Design the forearm of a 6 kg welding robot, from its roll joint to its tilting wrist. Zero is the roll hub's front face, on the axis.

- **Hub:** 132 mm across, 13 thick, eight M6 threads on 122 mm, 13 degrees either side of each quarter, 6 mm dowel at 45 degrees. Motor leads come through its middle.
- **Tilt axis at 439 mm:** the wrist is 82 mm wide, with an 80 mm nose that ends 92 mm from the tilt axis, and tilts 105 degrees up and 130 down. On one side a reducer (pilot 63, flange 80, twelve M3 on 72) seats 52 mm off centre. On the other a 50 × 65 × 7 bearing ends 55 mm off centre. The two must line up.
- **Two motors,** 40 mm square and 100 long, lie across, 199.5 and 280.5 mm behind the tilt axis. They face opposite sides, 49 mm off centre, each on a 58 × 76 plate with three M4 screws.
- **Outside:** 5 mm notches meet the zero marks of the elbow, 70 mm off the roll axis on the reducer's side, and of the wrist, above the tilt axis. A torch cable hanger takes two M5 threads, 28 mm apart, low on the neck.

Static bending at the hub is 70 N m, peak torque 98. Belts and motors get replaced in the cell. IP54.

The forearm has to be a housing, a fork and a light beam at once. A356, sand-cast round one core, does all three at 300 a year. It is 104 mm high, with a round neck behind and a fork with an 86 mm gap in front, 2 mm clear of the wrist on each side.

Alignment of the fork decides how freely the wrist turns. The bearing's cheek has a 63.5 mm through-hole, just larger than the reducer's 63 mm seat, so one boring head reaches both seats in one set-up.

A window of 154 × 50 mm on each side lets the 40 mm motors in crosswise. Milled ledges round it carry their plates, and the flat side faces take sealed covers.

The hub bolts sit in pairs at the four quarters. A milled pocket at each pair lets a straight driver pass the casting. Under the fork's root a scoop makes room for the nose when the wrist tilts down.

The model, in CadQuery:

```python
"""Forearm. The origin is on the roll axis, 216 mm behind the hub's front face; x points forward, y to the tilt reducer's side, z up."""

import math
import cadquery as cq

FOREARM_L = 655
DRAFT = math.tan(math.radians(1.5))
J5_WAVE = dict(flange=80, flange_z1=-26, pcd=72, count=12, screw=3, body=63)
J5_OUT_Y = 26
J5_BELT = dict(pitch=3, teeth=160, small=24, large=30)
J6_BELT = dict(pitch=3, teeth=211, small=24, large=24)
BARREL_R = 71
HUB_D = 132
HUB_X1 = 216
HUB_BOLT_R = 61
HUB_BOLT_SPREAD = 13
COLLAR_X, COLLAR_END, COLLAR_SEAT, NECK_END, NECK_R = 207, 240, 234, 312, 51
FORE_X, FORE_H, FORE_Y, FORE_REAR_R = 306, 104, 55, 36
FORK_X, FORK_GAP = 566, 86
SCOOP_R, SCOOP_DEPTH, SCOOP_SLOPE = 40, 13, 22  # under the fork's root, for the wrist's nose
HANGER_WAY, HANGER_FACE, HANGER_X, HANGER_PITCH = 225, 57, 252, 28  # flat on the neck with two blanked threads for a torch cable hanger
FORE_ROOM_X, FORE_WINDOW_X, FORE_WINDOW_H, LEDGE_Y = (326, 552), (346, 500), 50, 49
WRIST_PLATE, WRIST_PLATE_SCREWS = (58, 76, 4), [(-20, 32), (20, 32), (0, -32)]
COVER_SCREWS = [(445, 46), (445, -46), (548, 46), (548, -46), (FOREARM_L + 47, 0), (FORE_X + 7, 0)]
B6810 = (50, 65, 7)
NOTCH_W = 5
NOTCH_DEPTH = 4
J4_NOTCH = 70
J5_NOTCH = 41
HUB_DOWEL = 6
DOWEL_PLAY = 0.1
PITCH = {3: 0.5, 4: 0.7, 5: 0.8, 6: 1, 8: 1.25, 10: 1.5, 12: 1.75, 16: 1.5, 20: 1.5, 32: 1.5, 40: 1.5}  # from 16: gland threads
CLEAR = {3: 3.4, 4: 4.5, 5: 5.5, 6: 6.6, 8: 9, 10: 11, 12: 13.5}


def polar(r, angle):
    return r * math.cos(math.radians(angle)), r * math.sin(math.radians(angle))


def tapped(plane, points, d, depth):
    """Blind threads, down from points on a plane."""
    r = d / 2
    core, floor = (d - PITCH[d]) / 2, -depth - 3 * PITCH[d]  # drilled three pitches past the thread
    profile = [(0, 0), (r, 0), (r, -depth), (core, -depth), (core, floor), (0, floor - 0.36 * core)]
    tool = cq.Workplane("XZ").polyline(profile).close().revolve(360, (0, 0), (0, 1)).val()
    return cq.Workplane(plane).pushPoints(points).eachpoint(lambda loc: tool.moved(loc), True)


def belt_radii(b):
    return b["small"] * b["pitch"] / (2 * math.pi), b["large"] * b["pitch"] / (2 * math.pi)


def belt_centres(b):
    """The distance between the pulleys at which the belt is taut."""
    (r1, r2), length = belt_radii(b), b["teeth"] * b["pitch"]
    centres = length / 4
    for _ in range(20):
        a = math.asin((r1 - r2) / centres)
        centres = (length - r1 * (math.pi + 2 * a) - r2 * (math.pi - 2 * a)) / (2 * math.cos(a))
    return centres


J5_MOTOR_X, J6_MOTOR_X = FOREARM_L - belt_centres(J5_BELT), FOREARM_L - belt_centres(J6_BELT)
HUB_BOLT_ANGLES = [quarter + side * HUB_BOLT_SPREAD for quarter in (0, 90, 180, 270) for side in (-1, 1)]
J5_SEAT_Y = J5_OUT_Y - J5_WAVE["flange_z1"]
HANGER_UP, HANGER_ACROSS = (0, *polar(1, HANGER_WAY)), (0, *polar(1, HANGER_WAY + 90))


def forearm_side(body, y, motor_x):
    """Machines the side that faces y, 1 or -1."""
    ledge = cq.Plane((motor_x, y * LEDGE_Y, 0), (1, 0, 0), (0, y, 0))
    face = cq.Plane((0, y * FORE_Y, 0), (1, 0, 0), (0, y, 0))
    return (
        body
        .cut(cq.Workplane(ledge).rect(WRIST_PLATE[0] + 10, WRIST_PLATE[1] + 3).extrude(FORE_Y - LEDGE_Y).edges("|Y").fillet(5.5))
        .cut(cq.Workplane(ledge).pushPoints(WRIST_PLATE_SCREWS).circle(4 / 2).extrude(-9))
        .cut(tapped(face, COVER_SCREWS, 4, 8))
    )


def forearm_body():
    # The forearm from the side: round about the wrist axis
    r, corner = FORE_H / 2, FORE_REAR_R
    fore = (
        cq.Workplane("XZ", origin=(0, FORE_Y, 0))
        .moveTo(FOREARM_L, r)
        .lineTo(FORE_X + corner, r)
        .tangentArcPoint((FORE_X, r - corner), relative=False)
        .lineTo(FORE_X, corner - r)
        .tangentArcPoint((FORE_X + corner, -r), relative=False)
        .lineTo(FOREARM_L, -r)
        .threePointArc((FOREARM_L + r, 0), (FOREARM_L, r))
        .close()
        .extrude(2 * FORE_Y)
    )
    neck = (
        cq.Sketch()
        .polygon([(COLLAR_X, 0), (COLLAR_X, BARREL_R), (COLLAR_END, BARREL_R), (COLLAR_END + 14, 61), (NECK_END, NECK_R),
                  (NECK_END + 30, NECK_R - 3), (NECK_END + 30, 0), (COLLAR_X, 0)])
        .vertices("not(<X or >X)")
        .fillet(14)
    )
    fore = fore.union(cq.Workplane("XY").placeSketch(neck).revolve(360, (0, 0), (1, 0)))

    def gap(z):
        lean = DRAFT * abs(z)
        section = cq.Sketch().rect(200 + 2 * lean, FORK_GAP + 2 * lean).vertices().fillet(16 + lean)
        return section.moved(cq.Location(cq.Vector(FORK_X + 100, 0, z)))

    fore = fore.cut(cq.Workplane("XY").placeSketch(gap(-FORE_H), gap(0), gap(FORE_H)).loft(ruled=True))  # the fork
    scoop = (
        cq.Workplane("YZ")
        .cylinder(70, SCOOP_R)
        .translate((-20, 0, -SCOOP_R))
        .rotate((0, 0, 0), (0, 1, 0), -SCOOP_SLOPE)
        .translate((FORK_X, 0, SCOOP_DEPTH - FORE_H / 2))
    )
    flat = (
        cq.Workplane(cq.Plane((0, 0, 0), (1, 0, 0), HANGER_ACROSS))
        .polyline([(COLLAR_SEAT + 2, BARREL_R + 2), (COLLAR_END + 2, HANGER_FACE), (NECK_END - 16, HANGER_FACE), (NECK_END - 16, BARREL_R + 2)])
        .close()
        .extrude(BARREL_R / 2 + 8, both=True)
    )
    return fore.cut(scoop).cut(flat)


def forearm_room():
    """Hub seat, cable way in the neck, and the motor room with a window on each side."""
    way = (
        cq.Workplane("XY")
        .polyline([(COLLAR_X, 0), (COLLAR_X, HUB_D / 2 + 0.8), (COLLAR_X + 0.8, HUB_D / 2), (HUB_X1, HUB_D / 2), (HUB_X1, 46), (COLLAR_END + 14, 46),
                   (NECK_END, 40), (FORE_ROOM_X[0] + 24, 38), (FORE_ROOM_X[0] + 24, 0)])
        .close()
        .revolve(360, (0, 0), (1, 0))
    )
    room = (
        cq.Workplane("XY", origin=(sum(FORE_ROOM_X) / 2, 0, 0))
        .box(FORE_ROOM_X[1] - FORE_ROOM_X[0], 80, FORE_H - 16)
        .edges("|Y")
        .fillet(20)
    )
    windows = (
        cq.Workplane("XY", origin=(sum(FORE_WINDOW_X) / 2, 0, 0))
        .box(FORE_WINDOW_X[1] - FORE_WINDOW_X[0], 124, FORE_WINDOW_H)
        .edges("|Y")
        .fillet(6)
    )
    return way.union(room).union(windows)


fore = forearm_body().cut(forearm_room())
fore = forearm_side(fore, 1, J5_MOTOR_X)
fore = forearm_side(fore, -1, J6_MOTOR_X)

# The four pockets lie where a straight driver passes the forearm's faces
bolt_pocket = cq.Workplane("XY", origin=(COLLAR_SEAT + 31, 0, 54)).rect(62, 50).extrude(BARREL_R - 53).edges("|Z").fillet(6)
for turn in (0, 90, 180, 270):
    fore = fore.cut(bolt_pocket.rotate((0, 0, 0), (1, 0, 0), turn))

# Wrist axis: flange recess and reducer seat on the J5 side, trunnion hole and bearing seat on the J6 side
recess_r, seat_r = (J5_WAVE["flange"] + 1) / 2, J5_WAVE["body"] / 2
trunnion_r, bearing_r = (J5_WAVE["body"] + 0.5) / 2, B6810[1] / 2  # lets the boring head through to the reducer's seat
bearing_y = -FORE_Y + B6810[2] + 0.5
wrist_bores = (
    cq.Workplane("XY", origin=(FOREARM_L, 0, 0))
    .polyline([(0, FORE_Y), (recess_r, FORE_Y), (recess_r, J5_SEAT_Y), (seat_r + 0.5, J5_SEAT_Y), (seat_r, J5_SEAT_Y - 0.5), (seat_r, 0),
               (trunnion_r, 0), (trunnion_r, bearing_y), (bearing_r, bearing_y), (bearing_r, -FORE_Y + 0.5), (bearing_r + 0.5, -FORE_Y), (0, -FORE_Y)])
    .close()
    .revolve(360, (0, 0), (0, 1))
)
reducer_screws = (
    cq.Workplane("XZ", origin=(FOREARM_L, J5_SEAT_Y, 0))
    .polarArray(J5_WAVE["pcd"] / 2, 15, 360, J5_WAVE["count"])
    .circle(J5_WAVE["screw"] / 2)
    .extrude(J5_SEAT_Y)
)
j5_zero_notch = (
    cq.Workplane("XY", origin=(FOREARM_L, FORK_GAP / 2 - NOTCH_W / 4, FORE_H / 2))
    .slot2D(2.5 * NOTCH_W, NOTCH_W, 90)
    .extrude(J5_NOTCH - FORE_H / 2)
)
fore = fore.cut(wrist_bores).cut(reducer_screws).cut(j5_zero_notch)

hanger_seat = cq.Plane((HANGER_X, HANGER_FACE * HANGER_UP[1], HANGER_FACE * HANGER_UP[2]), HANGER_ACROSS, HANGER_UP)
fore = fore.cut(tapped(hanger_seat, [(-HANGER_PITCH / 2, 0), (HANGER_PITCH / 2, 0)], 5, 8))

# Hub joint
dowel_hole = (
    cq.Workplane("YZ", origin=(HUB_X1, 0, 0))
    .pushPoints([polar(HUB_BOLT_R, 45)])
    .circle((HUB_DOWEL + DOWEL_PLAY) / 2)
    .extrude(9)
)
j4_zero_notch = (
    cq.Workplane("YZ", origin=(COLLAR_X, J4_NOTCH + NOTCH_W, 0))
    .slot2D(3 * NOTCH_W, NOTCH_W)
    .extrude(NOTCH_DEPTH)
)
bolt_holes = (
    cq.Workplane("YZ", origin=(HUB_X1, 0, 0))
    .pushPoints([polar(HUB_BOLT_R, a) for a in HUB_BOLT_ANGLES])
    .circle(CLEAR[6] / 2)
    .extrude(COLLAR_SEAT - HUB_X1)
)
result = fore.cut(dowel_hole).cut(j4_zero_notch).cut(bolt_holes)
```
